Two of these tie the rear tube of a hip exoskeleton to the plate in its belt; 1,600 are needed a year.

- Datum: the tube's centre, x up, y toward the wearer.
- Tube: 24 × 16 mm, corners R4, raw drawn stock whose sizes scatter by 0.2 mm. Its 16 mm side rises at 39° away from the wearer. The bracket is slid on from the tube's end.
- Belt side: a flat seat at y = 22.4, with M4 screws at x = +17 and x = −62.
- An M3 stop screw passes through the bracket into the tube, along the tube's 16 mm side, from the side away from the wearer.
- Load: 16 N m about the tube's axis, either way, at every hard push of the hips.
- Room: battery fittings leave 4.4 mm on one side of its middle plane.
- It sits inside a housing, but sweat may reach it.

A moment of 16 N m over screws 79 mm apart pulls 203 N on each, so the bracket is a ring round the tube with a long foot. I mill it from 8 mm flat bar in 6061-T6: the whole profile is cut from one side, and half the thickness, 4 mm, clears the battery fittings.

The seat is 0.4 mm larger than the tube, to pass its scatter, and epoxy fills the gap. Edges chamfered by 0.5 mm help it over the tube's end. The ring is about 2.8 mm thick, and 4.4 mm on the side where the stop screw needs thread.

The foot runs from x = 21 to −66. Between ring and lower screw the load goes through two bars, 2.2 mm thick, round a triangular window: a truss weighs less than a solid web. At the lower screw the foot is 7.5 mm deep. A blind hole for 6.5 mm of full thread would need 8.6 mm, so this one goes right through: the tap runs out at the far side, and the thread is full over the whole 7.5 mm. The upper hole is blind.

The part in CadQuery (millimetres):

```python
"""Belt bracket. Bonded round the cross member and screwed to the back plate, so that no plastic carries the hips' reaction; x is up, y toward the belt.

It is slid on dry, and goes over the epoxy for its own width only."""

import cadquery as cq

LEFT, RIGHT = 1, -1
SIDES = (LEFT, RIGHT)
ARM_RISE = 39
TUBE_PLAY, TUBE_LEAD_IN = 0.4, 0.5  # of a seat or tongue that is bonded to raw tube, whose sizes scatter by 0.2
PITCH = {2: 0.4, 2.5: 0.45, 3: 0.5, 4: 0.7, 5: 0.8}
CROSS_H = 24
CROSS_W = 16
CROSS_R = 4
CASE_WALL = 1.6
BASE_DEPTH = 24
BRACKET_T = 8
BRACKET_WALL = 3
BRACKET_BACK = 12.6
BRACKET_CHORD = 2.2
BRACKET_FOOT = 7.5
BRACKET_SCREWS_Y = (17, -62)


def fillet_corner(plate, x, y, r):
    """Round the upright edge of a plate that is nearest to a point."""
    return plate.edges("|Z").edges(cq.NearestToPointSelector((x, y, 0))).fillet(r)


def outline(corners):
    """A plate through corners (x, y), each rounded if it has a radius as its third number."""
    plate = (
        cq.Workplane("XY", origin=(0, 0, -BRACKET_T / 2))
        .polyline([c[:2] for c in corners])
        .close()
        .extrude(BRACKET_T)
    )
    for x, y, r in (c for c in corners if len(c) > 2):
        plate = fillet_corner(plate, x, y, r)
    return plate


def inset(corners, by):
    """The corners of a counter-clockwise outline, moved in by a wall."""
    points = [cq.Vector(*c[:2]) for c in corners]
    inner = []
    for before, corner, after in zip(points[-1:] + points, points, points[1:] + points[:1]):
        a, b = (corner - before).normalized(), (after - corner).normalized()
        at = corner + cq.Vector(-a.y - b.y, a.x + b.x) * (by / (1 + a.dot(b)))
        inner.append((at.x, at.y))
    return inner


def moved(place, x, y):
    return cq.Vector((place * cq.Location((x, y, 0))).toTuple()[0])


def band(x0, x1, width, radius):
    return [(x, y, radius) for x, y in ((x0, -width / 2), (x1, -width / 2), (x1, width / 2), (x0, width / 2))]


def tapped(d, thread):
    """Depth of a blind hole for so much full thread."""
    return thread + 3 * PITCH[d]


def cross_seat(play=TUBE_PLAY):
    return outline(band(-(CROSS_W + play) / 2, (CROSS_W + play) / 2, CROSS_H + play, CROSS_R))


FLOOR_Z = BASE_DEPTH - CASE_WALL
BRACKET_SEAT = cq.Location((0, 0, 0), (0, 0, 1), ARM_RISE - 90)
BRACKET_HEEL, BRACKET_TOE = (y + way * BRACKET_T / 2 for y, way in zip(BRACKET_SCREWS_Y, (1, -1)))
BRACKET_THREAD = 6.5


def bracket_window():
    """A triangle between the ring, the foot and the stay."""
    corner = moved(BRACKET_SEAT, -CROSS_W / 2 - BRACKET_WALL, CROSS_R - CROSS_H / 2)
    along = moved(BRACKET_SEAT, 0, 1)
    foot = FLOOR_Z - BRACKET_CHORD
    return [
        (corner.x, corner.y, 2.6),
        (corner.x + (foot - corner.y) * along.x / along.y, foot, 2.6),
        (BRACKET_TOE + 3, foot, 2.6),
    ]


def bracket_plate():
    knee, _, tip = inset(bracket_window(), -BRACKET_CHORD)
    top = FLOOR_Z - BRACKET_FOOT
    ring = outline(band(-CROSS_W / 2 - BRACKET_WALL, BRACKET_BACK, CROSS_H + 2 * BRACKET_WALL, CROSS_R + BRACKET_WALL))
    plate = outline([
        (0, 0),
        (CROSS_H / 2, 0),
        (BRACKET_HEEL, top - 2, 4),
        (BRACKET_HEEL, FLOOR_Z, 1),
        (BRACKET_TOE, FLOOR_Z, 1),
        (BRACKET_TOE, top, 2),
        (knee[0] + (tip[0] - knee[0]) * (top - knee[1]) / (tip[1] - knee[1]), top, 4),
        knee,
    ]).union(ring.val().moved(BRACKET_SEAT))
    for side in SIDES:
        plate = fillet_corner(plate, side * (CROSS_H / 2 + BRACKET_WALL), 3.5, 3.2)
    return plate.cut(cross_seat().val().moved(BRACKET_SEAT)).cut(outline(bracket_window()))


bracket = bracket_plate()
seat_edges = [
    edge
    for end in bracket.faces("|Z").vals()
    for edge in min(end.innerWires(), key=lambda wire: wire.Center().Length).Edges()
]
bracket = bracket.newObject(seat_edges).chamfer(TUBE_LEAD_IN)

screws = (
    cq.Workplane("XZ", origin=(0, FLOOR_Z, 0))
    .pushPoints([(y, 0) for y in BRACKET_SCREWS_Y])
    .circle(4 / 2)
    .extrude(tapped(4, BRACKET_THREAD))
)
stop_screw = cq.Workplane("YZ").circle(3 / 2).extrude(2 * BRACKET_BACK)  # for the stop screw

result = bracket.cut(screws).cut(stop_screw.val().moved(BRACKET_SEAT))
```
